A guarded machine bay stands on a low platform. Two of these members lie on the floor under its front and rear posts and hold the posts down.

- Platform deck: 1,770 mm long, its underside 127 mm above the floor. All positions count from the deck's left edge.
- Each post's foot is held by two M10 bolts from above, through the deck: at 61.75 and 211.75 mm, and at 1,528.25 and 1,678.25 mm. Nothing can be reached from below.
- Three cross members of the same height meet its inner side at 345, 1,205 and 1,603 mm.
- Skirt plates close both ends; their inner faces lie 4 mm inside the deck's edges.
- Load: up to 1.5 kN down at each post. Someone falling against the guards may pull up with 1.3 kN in all.
- Indoors, dusty, on a floor that is mopped.
- 40 a year.

The bolts enter from above and no nut can be held below, so the member itself must carry the threads. That decides the section: S235 box tube, 50.8 mm wide and 127 mm high, with an 11.1 mm wall. An M10 thread gets 1.1 diameters of length in that wall. The 1.3 kN pull is small for it.

The tube stands on edge, so its full height fills the space between floor and deck without packers. Its corner radius of 16.7 mm leaves a flat of about 17 mm on top, enough for the row of 10 mm holes along the middle.

It is 1,750 mm long and starts 10 mm inside the deck's edge, which leaves 6 mm to each skirt. The ends are plain saw cuts. The work is sawing, drilling and tapping four holes, then welding to the cross members. Paint follows the welding, with the threads masked.

The part in OpenSCAD (millimetres):

```openscad
// Bay sill. x counts from the deck's right edge, so the deck's left edge is at -1770; y and z count from the middle of the tube's section.

$fn = 96;
eps = 0.01;

function pm(half, mid = 0) = [mid - half, mid + half];

TUBE = 63.5;
BAY_X = [-1665, -135];
BAY_LONG = BAY_X[1] - BAY_X[0];
BAY_MID = (BAY_X[0] + BAY_X[1]) / 2;
POST_X = pm((BAY_LONG - TUBE) / 2, BAY_MID);
FOOT_HOLES = pm(75);
FOOT_BOLTS = [for (x = POST_X, u = FOOT_HOLES) [x + u, 0]];
SILL = [50.8, 127];
SILL_WALL = 11.112;
SILL_INSET = 10;
BAY_DECK = [[-1770, 0], [-510, 1260]];

ends = [BAY_DECK[0][0] + SILL_INSET, -SILL_INSET];

module section(w, h, r) {
    offset(r = r) offset(delta = -r) square([w, h], center = true);
}

// A length of one hollow rounded section along x.
module hollow(w, h, wall, ends) {
    translate([ends[0], 0, 0])
        rotate([90, 0, 90])
            linear_extrude(height = ends[1] - ends[0])
                difference() {
                    section(w, h, 1.5 * wall);
                    section(w - 2 * wall, h - 2 * wall, wall / 2);
                }
}

module bolts() {
    for (p = FOOT_BOLTS)
        translate([p[0], p[1], SILL[1] / 2 - 2 * SILL_WALL])
            cylinder(h = 2 * SILL_WALL + eps, d = 10);
}

difference() {
    hollow(SILL[0], SILL[1], SILL_WALL, ends);
    bolts();
}
```
